Design the swinging arm that presses a rubber roller, 36 mm in diameter and 58 mm wide, against a carton to lay tape on it. The same arm must serve at the front and at the rear of the tape head: 120 a year.

All positions are from the pivot, along the line to the roller. The roller's 6 mm pin is at 165 mm. At the front, a link pin sits at -40 mm, and a small tape roller's pin at 115 mm, 5.5 mm off the line towards the carton. At the rear, the link pin is at +35 mm and a spring pin at -40 mm. All are 6 mm dowels across the arm.

The pivot is a fixed 10 mm pin between plates 92 mm apart, with a plain bush of 14 mm outside diameter. The arm swings 67 degrees. The spring pulls up to about 82 N. Tape glue and dust get everywhere, and no oil is allowed.

The roller needs support on both sides, so the arm is a fork: two 3 mm cheeks, 66 mm over all, which leaves 60 mm inside for the 58 mm roller. A web from 65 to 110 mm joins them below the pin line. It stops well short of the roller, whose edge begins at 147 mm. The whole arm is one laser-cut blank with two bends, so no welding can twist the cheeks.

The spring pulls hardest with the arm right down, where its line passes 26 mm from the pivot. At the roller that comes to 82 x 26 / 165 = 13 N, and it stays under 15 N over the whole swing, so stiffness across the arm sets the shape, not strength.

Every arm gets the holes of both positions, which saves a second part. The dowel holes are reamed to 5.97 mm for a press fit. The pivot hole is 14 mm, for a bush pressed through both cheeks. Stainless 304 needs only passivating; paint would fill the reamed holes and rub off on the tape.

The part in CadQuery (millimetres):

```python
"""Wiper arm."""

import math
import cadquery as cq

WIPER_PIN = 6
ARM_W = 66
ARM_T = 3
ARM_HALF = 12
PIN_SEAT = WIPER_PIN - 0.03  # reamed; the dowels are a press fit
WIPER_L = 165
WIPER_CRANKS = (-40, 35)
WIPER_TAIL_R = 7
TAPE_KEEPER = (115, -5.5)
PIVOT_SEAT = 14


def polar(r, angle):
    return r * math.cos(math.radians(angle)), r * math.sin(math.radians(angle))


def bend_radius(t):
    return t if t <= 2 else t + 1 if t < 6 else t + 2


def fork(edge, web, w, t):
    """Joins two cheeks, w over all, whose lower edge lies at that y, by a web between those two x."""
    r = bend_radius(t)
    length, depth = web[1] - web[0], 4 + t + r
    start = cq.Workplane("XY", origin=(web[0], edge - 4, 0))
    outer = start.box(length, depth, w, centered=(False, False, True)).edges("|X and >Y").fillet(r + t)
    inner = start.box(length, depth - t, w - 2 * t, centered=(False, False, True)).edges("|X and >Y").fillet(r)
    return outer.cut(inner)


def make_wiper_arm():
    """Front and rear: the roller lays the tape on, and the crossed link draws both arms down together.

    The origin is on the pivot, midway between the cheeks; x runs to the roller and y away from the carton, so the web lies at positive y.
    """
    tail = WIPER_CRANKS[0]
    tilt = 180 - math.degrees(math.acos((ARM_HALF - WIPER_TAIL_R) / -tail))
    (a, b), (c, d) = polar(ARM_HALF, tilt), polar(WIPER_TAIL_R, tilt)
    cheek = (
        cq.Workplane("XY", origin=(0, 0, -ARM_W / 2))
        .moveTo(0, ARM_HALF)
        .lineTo(WIPER_L, ARM_HALF)
        .threePointArc((WIPER_L + ARM_HALF, 0), (WIPER_L, -ARM_HALF))
        .lineTo(0, -ARM_HALF)
        .tangentArcPoint((a, -b), relative=False)
        .lineTo(tail + c, -d)
        .threePointArc((tail - WIPER_TAIL_R, 0), (tail + c, d))
        .lineTo(a, b)
        .tangentArcPoint((0, ARM_HALF), relative=False)
        .close()
        .pushPoints([(0, 0)])
        .circle(PIVOT_SEAT / 2)
        .pushPoints([(x, 0) for x in (*WIPER_CRANKS, WIPER_L)] + [TAPE_KEEPER])
        .circle(PIN_SEAT / 2)
        .extrude(ARM_T)
    )
    return (
        fork(ARM_HALF, (65, 110), ARM_W, ARM_T)
        .union(cheek)
        .union(cheek.translate((0, 0, ARM_W - ARM_T)))
    )


result = make_wiper_arm()
```
